- Ties a folding support leg to the wearer's calf, in a seat that is worn all day.
- Two arms reach it from behind, one above the other. Each ends 13.4 mm wide and 4.5 mm in radius, with a cross hole for a 4 mm pin. The pins are 104 mm apart; the upper one is the datum.
- Wearer: calf girth 360 to 470 mm near the upper pin, shin girth 220 to 350 mm about 150 mm below it, over trousers.
- Straps are 20 mm webbing, and each sewn end holds a 6 mm rod that must not pull through. The upper strap hooks on by a stud with a 4.2 mm neck and a 7.8 mm head; it must not slip off while under tension.
- A 50 N knock on the foot, 157 mm below the lower pin, puts 125 N on that pin and 75 N on the upper one.
- Sweat, body heat and bending with the muscle. 2,000 a year.

The loads are small, but the shell must follow a moving calf. I mould it in PA6, 3.6 mm thick down the spine and along the top and bottom edges, and 0.6 mm less in the rest, out to the wing tips and the open middle. A narrow spine joins two wings at the top to two that slant down toward the ankle. The open middle saves weight and lets the leg breathe, and the wings can flex.

Two pairs of ears stand on the spine. At the pin they are 14 mm apart inside, which leaves 0.3 mm a side for the arms, and 3.6 mm thick. The spine stays 6.6 mm ahead of the pins, so the arms' round ends turn clear of it. Their holes are drilled in line at 4.2 mm.

Strap slots are 22 × 5.3 mm: webbing passes, the 6 mm rod does not. A 9.2 mm keyhole admits the stud's head, and a 5.4 mm neck leads to a notch where the strap's own pull holds it. Slides in the mould form the wings.

The model, in CadQuery:

```python
"""Calf shell."""

import math
import cadquery as cq

DRAFT = 0.6
RUNNING = 0.2
LEAD = 0.4
FAR = 500
PIVOT_D = 4
SHELL_AT, LINK_END = (42, -65), (67, -166)
SHELL_Y, SHELL_T, SHELL_DEEP, SHELL_ROWS, WING_VIEW = 6.6, 3.6, 88, ((-175, 52), (65, 67)), 60
SHELL_HALF = [(-12, 42), (18, 42, 40), (69, 60, 12), (97, 48, 12), (95, 27, 11), (66, 27, 25), (25, 17, 16), (12.5, -68, 90), (21, -108, 35), (79, -141, 15), (62, -174, 15), (5, -130, 9), (-12, -130)]
SHELL_FIELD, FIELD_DEEP, RIM_R = [(110, 71), (29, 42, 8), (21, 22, 30), (9.5, -68, 90), (15, -108, 12), (16, -128, 6), (75, -178), (110, -178)], 0.6, 1.2
CALF_AT, CALF_TILT, SHIN_AT, SHIN_TILT, SLOT_L, SLOT_W = (55.3, 42.3), -10, (45, -150.5), 48, 22, 5.3
STRAP_EYES, EYE_L, EYE_W, EYE_SLIT = [((32.5, 36), 106), ((30.5, -134), 56)], 16.5, 8.6, 1.8
KEYHOLE, KEYHOLE_D, KEY_NECK, KEY_TOP = (68.3, 35.5), 9.2, 5.4, (66, 44.3)
KEY_SEAT = (68, 44.3)  # the pull of the strap keeps the clip's stud in this notch
EAR_R, EAR_X, EAR_RAMPS = 5.5, (6.9, 10.6), (22, -12)


def sin(angle):
    return math.sin(math.radians(angle))


def cos(angle):
    return math.cos(math.radians(angle))


def tan(angle):
    return math.tan(math.radians(angle))


def polar(radius, angle, centre=(0, 0)):
    return (centre[0] + radius * cos(angle), centre[1] + radius * sin(angle))


SHELL_SPAN = math.dist(SHELL_AT, LINK_END)


def outline(points):
    """A closed outline through corners (u, v) or (u, v, radius)."""
    corners = [p[:2] for p in points]
    sketch = cq.Sketch().polygon(corners + corners[:1])
    for corner in points:
        if len(corner) == 3:
            sketch = sketch.reset().vertices(cq.NearestToPointSelector(corner[:2])).fillet(corner[2])
    return sketch.reset()


def led_in(at, d, inside, face):
    """A cross hole from inside out through the face at x = face, with a lead-in there."""
    half = [(inside, 0), (inside, d / 2), (face - LEAD, d / 2), (face, d / 2 + LEAD), (face + 3, d / 2 + LEAD), (face + 3, 0)]
    return cq.Workplane("XY", origin=(0, *at)).polyline(half).close().revolve(360, (0, 0, 0), (1, 0, 0))


def calf(proud):
    """The back half of the calf that the shell wraps, standing so far proud of the shell's outer face."""
    middle = SHELL_Y + SHELL_DEEP
    rows = [
        cq.Wire.makeEllipse(SHELL_DEEP + proud, half + proud, cq.Vector(0, middle, z), cq.Vector(0, 0, 1), cq.Vector(0, 1, 0))
        for z, half in SHELL_ROWS
    ]
    front = cq.Workplane("XZ", origin=(0, middle, 0)).rect(FAR, FAR).extrude(-FAR)
    return cq.Workplane(obj=cq.Solid.makeLoft(rows, True)).cut(front)


def wing_plane():
    return cq.Plane((0, SHELL_Y, 0), (-cos(WING_VIEW), sin(WING_VIEW), 0), (sin(WING_VIEW), cos(WING_VIEW), 0))


def wings(half):
    """A half outline, drawn through the left wing and mirrored to the right."""
    right = cq.Workplane("XY").box(FAR, FAR, FAR, centered=(False, True, True))
    return (
        cq.Workplane(wing_plane())
        .workplane(offset=-SHELL_DEEP)
        .placeSketch(half)
        .extrude(2 * SHELL_DEEP)
        .cut(right)
        .mirror("YZ", union=True)
    )


def bar(at, slant, length, width):
    """A slanted rectangle in the side view, right across the leg."""
    return (
        cq.Workplane("YZ", origin=(0, *at))
        .transformed(rotate=(0, 0, slant))
        .box(length, width, 2 * SHELL_DEEP)
    )


def shell_slots():
    side = (-SHELL_DEEP, 0, 0)
    slots = cq.Workplane("YZ", origin=side).moveTo(*KEYHOLE).circle(KEYHOLE_D / 2).extrude(2 * SHELL_DEEP)
    for end in (KEYHOLE, KEY_SEAT):
        slant = math.degrees(math.atan2(KEY_TOP[1] - end[1], KEY_TOP[0] - end[0]))
        neck = (
            cq.Workplane("YZ", origin=side)
            .moveTo((end[0] + KEY_TOP[0]) / 2, (end[1] + KEY_TOP[1]) / 2)
            .slot2D(math.dist(end, KEY_TOP) + KEY_NECK, KEY_NECK, slant)
            .extrude(2 * SHELL_DEEP)
        )
        slots = slots.union(neck)
    for at, slant in ((CALF_AT, 90 + CALF_TILT), (SHIN_AT, SHIN_TILT - 90)):
        slots = slots.union(bar(at, slant, SLOT_L, SLOT_W).edges("|X").fillet(1.5))
    for at, slant in STRAP_EYES:  # a bar, held by a neck at each end
        eye = (
            bar(at, slant, EYE_L, EYE_W).edges("|X").fillet(1.5)
            .cut(bar(at, slant, EYE_L - 2 * EYE_SLIT, EYE_W - 2 * EYE_SLIT).edges("|X").fillet(1))
            .cut(bar(at, slant, EYE_L + 1, EYE_SLIT))
        )
        slots = slots.union(eye)
    return slots


def shell_ears():
    """Two pairs of fins, each ending in the eye of a pivot."""
    base, (inner, outer), ears = SHELL_Y + 2.2, EAR_X, []
    lean = (base + EAR_R + 2) * tan(DRAFT)
    plan = (
        cq.Workplane("XY", origin=(0, 0, -FAR / 2))
        .polyline([(inner, base + 1), (inner + lean, -EAR_R - 1), (outer - lean / 2, -EAR_R - 1), (outer + lean / 2, base + 1)])
        .close()
        .extrude(FAR)
    )
    for z in (0, -SHELL_SPAN):
        ear = (
            cq.Workplane("YZ")
            .moveTo(base, z + EAR_RAMPS[0])
            .threePointArc((1, z + EAR_RAMPS[0] / 2.2), polar(EAR_R, 122, (0, z)))
            .threePointArc((-EAR_R, z), polar(EAR_R, 250, (0, z)))
            .threePointArc((3, z + EAR_RAMPS[1] / 1.6), (base, z + EAR_RAMPS[1]))
            .close()
            .extrude(FAR / 4)
            .intersect(plan)
            .faces(">X").edges("not >Y").fillet(RIM_R)
        )
        ears += [ear, ear.mirror("YZ")]
    return ears


def shell_body():
    """The shell with its raised spine and borders, before it is hollowed for the calf."""
    body = calf(0).intersect(wings(outline(SHELL_HALF)))
    body = body.faces("%BSPLINE").edges().fillet(RIM_R)
    body = body.cut(wings(outline(SHELL_FIELD)).cut(calf(-FIELD_DEEP)))
    body = body.cut(shell_slots())
    for ear in shell_ears():
        body = body.union(ear)
    return body


shell = shell_body().cut(calf(-SHELL_T))
for z in (0, -SHELL_SPAN):
    shell = shell.cut(led_in((0, z), PIVOT_D + RUNNING, -2 * EAR_X[1], EAR_X[1]).mirror("YZ"))

result = shell
```
